Two height stops for a lifting table must clamp anywhere along a vertical line. Design the rail that carries them. Heights are from the bench, distances from the front edge of the upright it is fixed to.

- Upright: M4 threads 7 mm behind the edge, at heights 50, 125 and 200. An 8 mm axle ends on the same face, 11 mm behind the edge at height 222.
- Stops: each clamps the rail between a block and a knob with an M8 stud, 15 mm in front of the edge, at heights from 60 to 203. An 8 mm guide boss stands 12.5 mm above the upper stud and 12.5 mm below the lower one. It should end the travel.
- A wall begins 33.5 mm in front of the edge.

The table pushes up on a stop with 100 N, 25 mm to the side of the rail. 300 a year.

Knobs will be tightened on this part for years, so it is stainless 304, which marks less than aluminium and needs no coating. It is flat, so laser cutting and tumbling finish it.

One slot, 8.2 mm wide, guides both studs and both bosses. It runs from 43.5 to 219.5 mm above the bench, so each boss meets a slot end just as its stop reaches 60 or 203 mm.

The plate is 4 mm thick and 41 mm wide, and ends 27 mm in front of the upright, short of the wall. 100 N at 25 mm is 2.5 N·m. The 28.3 mm of metal left beside the slot and a screw hole has 75 mm³, so it bends to 33 MPa.

Three 4.5 mm holes match the upright's threads. The upper rear corner is cut away above 210 mm, to clear the axle.

CAD program (CadQuery, mm):

```python
"""Stop rail. Drawn flat: y is the height over the bench, and x runs forward from the slot's middle, 15 mm in front of the upright's edge.
The x of the constants has its zero 123 mm in front of the slot"""

import cadquery as cq

CLEAR = {2.5: 2.9, 3: 3.4, 4: 4.5, 5: 5.5}
SLOT_X = -123
UPRIGHT_X = -183
UPPER_STOP_Z = 203
LOWEST_STOP_Z = 60
STOP_RAIL_T, STOP_RAIL_X, STOP_RAIL_Z, STOP_RAIL_NOTCH, STOP_SLOT = 4, (-152, -111), (36, 224), (-140, 210), 8.2
STOP_RAIL_SCREWS = [(UPRIGHT_X + 38, z) for z in (50, 125, 200)]
STOP_BOSS_Z = 12.5

low, high = LOWEST_STOP_Z - STOP_BOSS_Z, UPPER_STOP_Z + STOP_BOSS_Z
(rear, front), (bottom, top), (notch_x, notch_z) = STOP_RAIL_X, STOP_RAIL_Z, STOP_RAIL_NOTCH
plate = (
    cq.Workplane("XY")
    .polyline([(rear, bottom), (front, bottom), (front, top), (notch_x, top), (notch_x, notch_z), (rear, notch_z)])
    .close()
    .extrude(STOP_RAIL_T)
    .edges("|Z")
    .fillet(3)
    .faces(">Z")
    .workplane(origin=(0, 0, 0))
    .pushPoints(STOP_RAIL_SCREWS)
    .hole(CLEAR[4])
    .faces(">Z")
    .workplane(origin=(0, 0, 0))
    .pushPoints([(SLOT_X, (low + high) / 2)])
    .slot2D(high - low + 8, STOP_SLOT, 90)
    .cutThruAll()
)

result = plate.translate((-SLOT_X, 0, 0))
```
